Design the input shaft that turns a robot's wrist. All z values are in mm on the shaft's own axis, forward positive, from the wrist's front face.

It drives a wheel of 72 teeth, module 1, 20° pressure angle, on a parallel axis 45 mm away, with its teeth between z −35 and −44. It runs in two ball bearings, 10 × 22 × 6, at z −47.7 to −53.7 and −62.2 to −68.2, with a loose spacer between. They sit in an eccentric bush, which is turned to set the backlash. Their inner rings are 13.8 outside and must not creep backward; a 19 mm hole is the room behind them. The arm's coupling has a 10 mm bore and a 3 mm key, 12 long, centred at z −82. There is room for the shaft back to z −95.

It goes in from behind through a 20.5 mm hole, and the front end of its room is at z −34. It takes 2.5 N m both ways at up to 400 rpm. We build 600 a year.

A 45 mm centre distance with a 72-tooth wheel of module 1 leaves 18 teeth for the pinion, just above the number where undercut starts. Its tips measure 20 mm, so it passes the 20.5 mm hole. The teeth are 10 mm long and cover the wheel's 9.

The tooth force is 2.5 / 0.009 = 278 N. Pinion and shaft are one piece of 42CrMo4, turned from pre-hardened bar, with the teeth hobbed and hardened and the seats ground. A 13 mm neck behind the teeth lies below their 15.5 mm root, so the hob runs out freely, and its shoulder stops the front bearing.

The journal is 10.01 mm for a light press in both bearings. Behind them an 8 mm groove takes a retaining clip that fits the 19 mm hole. That groove is the thinnest section, and 2.5 N m makes 25 MPa of shear there. The coupling end drops to 9.98 mm, so coupling and bearings slide over it.

CAD program (FreeCAD, mm):

```python
"""Pinion shaft."""

import math
import FreeCAD as App
import Part
from FreeCAD import Vector

BREAK = 0.5
CASTING_REAR = -68  # joint face toward the rest of the arm
MODULE = 1
PINION_TEETH = 18
BACKLASH = 0.01  # off each wheel's teeth: 2 arcmin at the 72-tooth wheel, as set with the eccentric bush
TEETH_FRONT = -35
PINION_REAR = -45
PINION_NECK_D = 13
PINION_END = -90
SMALL_BORE = 10
SMALL_W = 6
SPACER_L = 8.5
ECCENTRIC_REAR = CASTING_REAR - 0.2
CLIP_GROOVE_D, CLIP_GROOVE_W = 8, 1.1  # DIN 6799
DRIVE_KEY_W, DRIVE_KEY_L, DRIVE_KEY_SUNK, DRIVE_KEY_Z = 3, 12, 1.8, -82  # DIN 6885 seat for the arm's coupling


def half_section(*corners):
    """The face to revolve: corners are (diameter, z)."""
    points = [Vector(d / 2, 0, z) for d, z in corners]
    return Part.Face(Part.makePolygon(points + points[:1]))


def polar(radius, angle, z=0):
    return Vector(radius * math.cos(math.radians(angle)), radius * math.sin(math.radians(angle)), z)


def gear_face(teeth, z):
    """An involute spur wheel of 20 degrees, with a tooth on +x."""
    pitch_r, pressure = MODULE * teeth / 2, math.radians(20)
    base, tip, root = pitch_r * math.cos(pressure), pitch_r + MODULE, pitch_r - 1.25 * MODULE
    start = max(base, root)

    def flank(r, side, tooth):
        roll = math.acos(min(base / r, 1))
        half = (math.pi * MODULE / 2 - BACKLASH) / (2 * pitch_r) + math.tan(pressure) - pressure - math.tan(roll) + roll
        return polar(r, 360 * tooth / teeth + side * math.degrees(half), z)

    edges = []
    for tooth in range(teeth):
        if root < base:
            edges.append(Part.makeLine(flank(root, -1, tooth), flank(base, -1, tooth)))
        edges.append(Part.Arc(*(flank(r, -1, tooth) for r in (start, pitch_r, tip))).toShape())
        edges.append(Part.Arc(flank(tip, -1, tooth), flank(tip, 0, tooth), flank(tip, 1, tooth)).toShape())
        edges.append(Part.Arc(*(flank(r, 1, tooth) for r in (tip, pitch_r, start))).toShape())
        if root < base:
            edges.append(Part.makeLine(flank(base, 1, tooth), flank(root, 1, tooth)))
        edges.append(Part.Arc(flank(root, 1, tooth), flank(root, 0, tooth + 0.5), flank(root, -1, tooth + 1)).toShape())
    return Part.Face(Part.Wire(edges))


def slot_face(x, z, length, width):
    """An upright slot with round ends, square to the x axis."""
    r, h = width / 2, (length - width) / 2
    return Part.Face(Part.Wire([
        Part.makeLine(Vector(x, r, z - h), Vector(x, r, z + h)),
        Part.Arc(Vector(x, r, z + h), Vector(x, 0, z + h + r), Vector(x, -r, z + h)).toShape(),
        Part.makeLine(Vector(x, -r, z + h), Vector(x, -r, z - h)),
        Part.Arc(Vector(x, -r, z - h), Vector(x, 0, z - h - r), Vector(x, r, z - h)).toShape(),
    ]))


PINION_JOURNAL_D, PINION_STUB_D, PINION_SHOULDER = SMALL_BORE + 0.01, SMALL_BORE - 0.02, ECCENTRIC_REAR + 2 * SMALL_W + SPACER_L


def pinion_blank():
    groove = ECCENTRIC_REAR - CLIP_GROOVE_W
    section = half_section((0, PINION_REAR), (PINION_NECK_D, PINION_REAR), (PINION_NECK_D, PINION_SHOULDER),
                           (PINION_JOURNAL_D, PINION_SHOULDER), (PINION_JOURNAL_D, ECCENTRIC_REAR), (CLIP_GROOVE_D, ECCENTRIC_REAR), (CLIP_GROOVE_D, groove),
                           (PINION_STUB_D, groove), (PINION_STUB_D, PINION_END + BREAK), (PINION_STUB_D - 2 * BREAK, PINION_END), (0, PINION_END))
    return section.revolve(Vector(0, 0, 0), Vector(0, 0, 1), 360)


gear = gear_face(PINION_TEETH, PINION_REAR).extrude(Vector(0, 0, TEETH_FRONT - PINION_REAR))
shaft = pinion_blank().fuse(gear).removeSplitter()
key_seat = slot_face(SMALL_BORE / 2 - DRIVE_KEY_SUNK, DRIVE_KEY_Z, DRIVE_KEY_L, DRIVE_KEY_W).extrude(Vector(DRIVE_KEY_W, 0, 0))

result = shaft.cut(key_seat)
Part.show(result)
```
